- Distributes dry nitrogen at 1.5 bar absolute in a vacuum pump: one solenoid valve switches a purge flow, a second a vent flow. Both flows leave through the same hole.
- Datum: a point on the flat back wall of a recess in the pump's base, on which it stands; x right, y up, z outward.
- Gas hole to vacuum at (0, 3.5), its mouth within a 7 mm circle, sealed by an O-ring 7 × 1.5 mm.
- Two M4 threads in the wall, at (5.5, −19) and (−5.5, 19).
- Each valve has a 20 × 28 mm face with its own seals, an inlet and an outlet 7 mm apart, and four M3 screws on 14 × 17 mm.
- Each flow is metered by a press-in orifice, 2.5 mm across and 4 mm long.
- Supply: G 1/4 female, facing outward, for a filter with a 17 mm sealing ring.
- Room: x −42 to 50, y −30 to 59, z up to 74 mm.
- 400 a year.

Two valves between one supply and one outlet need only two parallel galleries. I mill the block from 6061-T6, and every passage is a straight drilling that opens at a face or into another drilling, so none needs a plug.

- **Galleries:** 4.5 mm bores, 7 mm apart to match the valve ports, with 2.5 mm of metal between them. The lower one starts in the G 1/4 port and stops 16.5 mm short of the wall. The upper one starts at the wall and stops 7 mm short of the port drilling. Gas can cross only through a valve.
- **Valves:** side by side on the right, 18 and 39 mm from the wall.
- **Orifices:** each sits in the valve's outlet drilling, 0.5 mm below the face, so the valve lies flat.
- **Foot:** 48 mm high and 6 mm thick, with the two screws clear above and below the 24 mm bar.
- **Seal:** a 10 × 1.15 mm seat squeezes the 1.5 mm O-ring by 23%.

The model, in build123d:

```python
"""Valve block."""

from collections import namedtuple
from build123d import *

Holes = namedtuple("Holes", "face spots d depth pitch head edge", defaults=(0, None, 0))  # tapped if it has a pitch; head: a counterbore; edge: a chamfer at the mouth
DOWN = (Align.CENTER, Align.CENTER, Align.MAX)


def grid(xs, ys):
    return [(x, y) for x in xs for y in ys]


def top(z):
    return Plane.XY.offset(z)


def under(z):
    """A face that looks down; its y runs against the piece's."""
    return Plane((0, 0, z), (1, 0, 0), (0, 0, -1))


EDGE = 0.5
G14 = 13.157
G_PITCH = 1.337
BLOCK_W = 20
BLOCK_H = 24
BLOCK_L = 64
FOOT_H, FOOT_T, GALLERY_Y, GALLERY_D = 48, 6, 3.5, 4.5
VALVES_AT = (18, 39)
VALVE_SPOTS = grid((-7, 7), (-8.5, 8.5))
SMALL_SEAT_H = 1.15
ORIFICE_D = 2.5
ORIFICE_L = 4
VALVE_FACES = [Plane((BLOCK_W / 2, 0, z), (0, 0, -1), (1, 0, 0)) for z in VALVES_AT]
FOOT_HOLES = Holes(top(FOOT_T), [(5.5, -19), (-5.5, 19)], 4.5, FOOT_T)
GAS_PORT = Holes(top(BLOCK_L), [(0, 0)], G14, 12, G_PITCH)
BLOCK_HOLES = [FOOT_HOLES, GAS_PORT,
               Holes(top(BLOCK_L - 15), [(0, -GALLERY_Y)], GALLERY_D, 32.5),  # gas in
               Holes(under(0), [(0, -GALLERY_Y)], GALLERY_D, 41, head=(10, SMALL_SEAT_H)),  # gas out
               *[Holes(f, [(0, -GALLERY_Y)], 2, BLOCK_W / 2) for f in VALVE_FACES],
               *[Holes(f, [(0, GALLERY_Y)], 2, BLOCK_W / 2, head=(ORIFICE_D, ORIFICE_L + EDGE)) for f in VALVE_FACES],
               *[Holes(f, VALVE_SPOTS, 3, 7, 0.5) for f in VALVE_FACES]]


def places(holes, lift=0):
    """Where the head of a screw sits at each hole."""
    return [holes.face.location * Pos(x, y, lift - (holes.head[1] if holes.head else 0)) for x, y in holes.spots]


def drill(*sets):
    for holes in sets:
        with Locations(*places(holes._replace(head=None))):
            Cylinder(holes.d / 2, holes.depth, align=DOWN, mode=Mode.SUBTRACT)
            if holes.pitch:
                Cylinder(core(holes) / 2, holes.depth + 3 * holes.pitch, align=DOWN, mode=Mode.SUBTRACT)
            if holes.head:
                Cylinder(holes.head[0] / 2, holes.head[1], align=DOWN, mode=Mode.SUBTRACT)
            if holes.edge:
                Cone(mouth(holes) / 2, mouth(holes) / 2 + holes.edge, holes.edge, align=DOWN, mode=Mode.SUBTRACT)


def mouth(holes):
    return holes.head[0] if holes.head else holes.d


def core(holes):
    """The stock drill for a tap."""
    step = 0.05 if holes.d - holes.pitch < 13 else 0.25
    return round((holes.d - holes.pitch) / step) * step


def block_outline():
    """The valve block from the side: x outward, y up."""
    with BuildSketch(mode=Mode.PRIVATE) as tee:
        Rectangle(BLOCK_L, BLOCK_H, align=(Align.MIN, Align.CENTER))
        Rectangle(FOOT_T, FOOT_H, align=(Align.MIN, Align.CENTER))
        fillet(tee.vertices().sort_by_distance((FOOT_T, 0))[:2], 3.2)
    return tee.sketch


with BuildPart() as block:
    extrude(Plane.ZY * block_outline(), BLOCK_W / 2, both=True)
    drill(*BLOCK_HOLES)

result = block.part
```
